A shaking drive floats on springs around four upright posts, and I'd like you to do the post. 1,200 a year.

Heights are from the base plate's top face. The plate is 8 mm thick with an M8 thread right through; don't stick out more than 5 mm below it. A spring retainer with an M8 thread sits on the plate, 0 to 14 mm. A second one sits at 50 to 64 mm, with a standard M8 nut, 6.8 mm high, locking it from above. Between them, rubber seats with a 13.5 mm bore ride from 18 to 46 mm at rest and travel 4 mm each way. They can bump the post sideways with 100 N, at worst at the 50 mm level, and shouldn't be chewed up by it.

Everything that screws on is M8, so the post is simply 8 mm bar in free-cutting steel, turned, threaded at both ends and zinc plated.

It is 80 mm long, from the plate's underside to 72 mm above its top, 1.2 mm past the nut. Each thread is 19 mm long and ends inside its retainer, at 11 and 53 mm, in a groove 6.4 mm in diameter and 3.3 mm wide. That leaves plain 8 mm bar in the middle, from 14.3 to 49.7 mm. The rubber seats need it, as their travel takes them from 14 to 50 mm. Threads of 25 mm, right through the retainers with 3 mm to spare, would leave only 17 to 47 mm plain, and 3 mm of thread at each end could file the rubber. The rubber just reaches the groove's edge at each end of the plain bar, so that edge is rounded to 0.5 mm.

The lower retainer can't pass the plain middle. Screw it onto the post from below, then the post into the plate, and tighten the retainer down last. Set the post's end flush with the plate's underside, within 0.3 mm: that is all the room between each retainer and the plain bar.

The 100 N bump acts 36 mm above the lower retainer, but the retainer's thread holds the post only up to 11 mm, so the lever is 39 mm and the 6.4 mm groove sees about 152 MPa. Drawn bar carries that. Chamfers of 0.6 mm start the threads.

The part in build123d (millimetres):

```python
"""Post. Threaded at both ends, and plain where the seats travel.
z = 0 is its lower end, level with the plate's underside, 8 mm below the plate's top face."""

from build123d import *

POST_L, POST_THREAD = 80, 19
GROOVE_D, GROOVE_W, GROOVE_EDGE = 6.4, 3.3, 0.5  # each thread ends in a groove inside its retainer
LEAD_IN = 0.6
UP = (Align.CENTER, Align.CENTER, Align.MIN)


def turned(*steps, bore=0):
    """A round piece from (diameter, from, to) along z."""
    with BuildPart() as part:
        for d, start, end in steps:
            with Locations((0, 0, start)):
                Cylinder(d / 2, end - start, align=UP)
        if bore:
            Hole(bore / 2)
    return part.part


def end_edges(part, *ends):
    """The largest circle at the lowest (0) or highest (-1) end."""
    return [part.edges().filter_by(GeomType.CIRCLE).group_by(Axis.Z)[end].sort_by(SortBy.RADIUS)[-1] for end in ends]


with BuildPart() as post:
    add(turned((8, POST_THREAD + GROOVE_W, POST_L - POST_THREAD - GROOVE_W)))
    fillet(end_edges(post.part, 0, -1), GROOVE_EDGE)  # the rubber reaches these edges
    add(turned((8, 0, POST_THREAD), (GROOVE_D, POST_THREAD, POST_L - POST_THREAD), (8, POST_L - POST_THREAD, POST_L)))
    chamfer(end_edges(post.part, 0, -1), LEAD_IN)

result = post.part
```
